- Holds the turning wrist of an artificial hand in the end of a forearm. Datum: the wrist face, z = 0; minus is toward the elbow.
- Two bearings 17 x 30 x 7, at z = -7 to 0 and -17.5 to -10.5.
- Gears behind them need a room 40.4 across, from z = -27.5 to -17.5.
- A motor plate closes the rear at z = -29. Its spigot is 40.98 and 1.5 long; four M2 x 6 screws on a 45.5 circle, first at 45°, pass its 2 mm flange.
- Forearm shell: bore 50.2. Six M3 screws come in radially: at 0, 120 and 240° at z = -11, and at 60, 180 and 300° at z = -15.
- Load: 216 N across the hand, 95 beyond the face.
- Yearly need: 40.

Everything here is round and shares one axis, so it is turned, in 6061-T6.

The load levers on the bearings: 216 N x 109 / 10.5 = 2.2 kN on the front one. Both seats are bored 29.99 for a press fit, and a web 3.5 wide with a 27 bore gives each outer ring a 1.1 shoulder inside its chamfer.

The body is 50 across to fill the shell. Round the rear bearing that leaves 10 mm of metal, enough for M3 threads 6.5 deep whose drilled ends stay 2 clear of the seat. In front, the outside drops to 36, which still leaves 3 round the bearing and sheds metal that carries nothing.

The rear is bored 41. One bore clears the gears and centres the motor plate's spigot, so the gear mesh needs no adjusting. Its 4.5 wall takes the four M2 threads.

The part in build123d (millimetres):

```python
"""Wrist housing."""

from typing import NamedTuple
from build123d import *

class Turned(NamedTuple):
    """A round piece along Z. Each step and groove is (diameter, from, to), a cone has two diameters; edge is the chamfer on all its corners."""
    outside: tuple
    inside: tuple = ()
    grooves: tuple = ()
    edge: float = 0.4


class Holes(NamedTuple):
    """Like holes that go down the Z of each place. thread: tapped so deep; sink: countersunk so wide."""
    places: list
    d: float
    depth: float
    thread: float = 0
    sink: float = 0
    reamed: bool = False
    through: bool = True


def circle(count, d, z=0, start=0, under=False):
    """Places on a bolt circle; under: they are entered from below."""
    return [Rot(0, 0, start + 360 * k / count) * Pos(d / 2, 0, z) * Rot(180 * under, 0, 0) for k in range(count)]


def radial(angles, r, z=0):
    """Places on a cylinder about Z, each with its own Z pointing outward."""
    return [Rot(0, 0, a) * Pos(r, 0, z) * Rot(0, 90, 0) for a in angles]


PITCH = {2: 0.4, 2.5: 0.45, 3: 0.5, 4: 0.7, 8: 1.25}
COLLAR_D = 50
COLLAR_END = -29
WRIST_ROWS = (((0, 120, 240), -11), ((60, 180, 300), -15))
GEAR_ROOM = (-27.5, -17.5)
WRIST_HOUSING = Turned(((COLLAR_D, COLLAR_END, -7), (36, -7, 0)), ((41, COLLAR_END, GEAR_ROOM[1]), (29.99, GEAR_ROOM[1], -10.5), (27, -10.5, -7), (29.99, -7, 0)))
MOTOR_PLATE_BOLTS = dict(count=4, d=45.5, start=45)
WRIST_HOUSING_HOLES = [Holes(circle(**MOTOR_PLATE_BOLTS, z=COLLAR_END, under=True), 2, 6, thread=5, through=False),
                       Holes([at for angles, z in WRIST_ROWS for at in radial(angles, COLLAR_D / 2, z)], 3, 8, thread=6.5, through=False)]
CUT = Mode.SUBTRACT


def flat(points, plane=Plane.XY):
    return plane * Face(Wire.make_polygon(points))


def at_ends(d):
    """A step's diameter at each of its ends."""
    return d if isinstance(d, tuple) else (d, d)


def contour(steps, edge, way=1, plain=()):
    """(radius, z) along the steps of an outside (way 1) or a bore (-1), with a chamfer on each corner that stands out, but for the plain diameters."""
    points = []
    for k, (size, z0, z1) in enumerate(steps):
        taper = (at_ends(size)[1] - at_ends(size)[0]) / 2 / (z1 - z0)
        for d, z, near, sign in zip(at_ends(size), (z0, z1), (k - 1, k + 1), (1, -1)):
            rise = way * (d - at_ends(steps[near][0])[sign > 0]) / 2 if 0 <= near < len(steps) else 2 * edge
            c = min(edge, rise / 2, (z1 - z0) / 2.5)
            points += [(d / 2 - way * c, z), (d / 2 + sign * c * taper, z + sign * c)][::sign] if c > 0.05 and d not in plain else [(d / 2, z)]
    return list(dict.fromkeys(points))


def half_section(piece):
    outside = contour(piece.outside, piece.edge)
    inside = contour(piece.inside, piece.edge, -1) if piece.inside else [(0, outside[0][1]), (0, outside[-1][1])]
    face = flat(outside + inside[::-1], Plane.XZ)
    for d, z0, z1 in piece.grooves:
        face -= flat([(d / 2, z0), (d / 2 + 3, z0), (d / 2 + 3, z1), (d / 2, z1)], Plane.XZ)
    return face


def rod(d, z0, z1, mode=Mode.ADD):
    with Locations((0, 0, (z0 + z1) / 2)):
        Cylinder(d / 2, abs(z1 - z0), mode=mode)


def countersink(d, sink, depth, above):
    """A hole with the seat of a countersunk head, and the head's way so far above it."""
    profile = flat([(0, -depth), (d / 2, -depth), (d / 2, (d - sink) / 2), (sink / 2, 0), (sink / 2, above), (0, above)], Plane.XZ)
    add(Solid.revolve(profile, 360, Axis.Z), mode=CUT)


def drill(*sets):
    for holes in sets:
        with Locations(*holes.places):
            if holes.thread and not holes.through:
                rod(holes.d - PITCH[holes.d], -holes.depth, 0, CUT)
            if holes.sink:
                countersink(holes.d, holes.sink, holes.depth, 0.5)
            else:
                rod(holes.d, -(holes.thread or holes.depth), 0, CUT)


piece = WRIST_HOUSING
holes = WRIST_HOUSING_HOLES

with BuildPart() as part:
    revolve(half_section(piece), Axis.Z)
    drill(*holes)

result = part.part
```
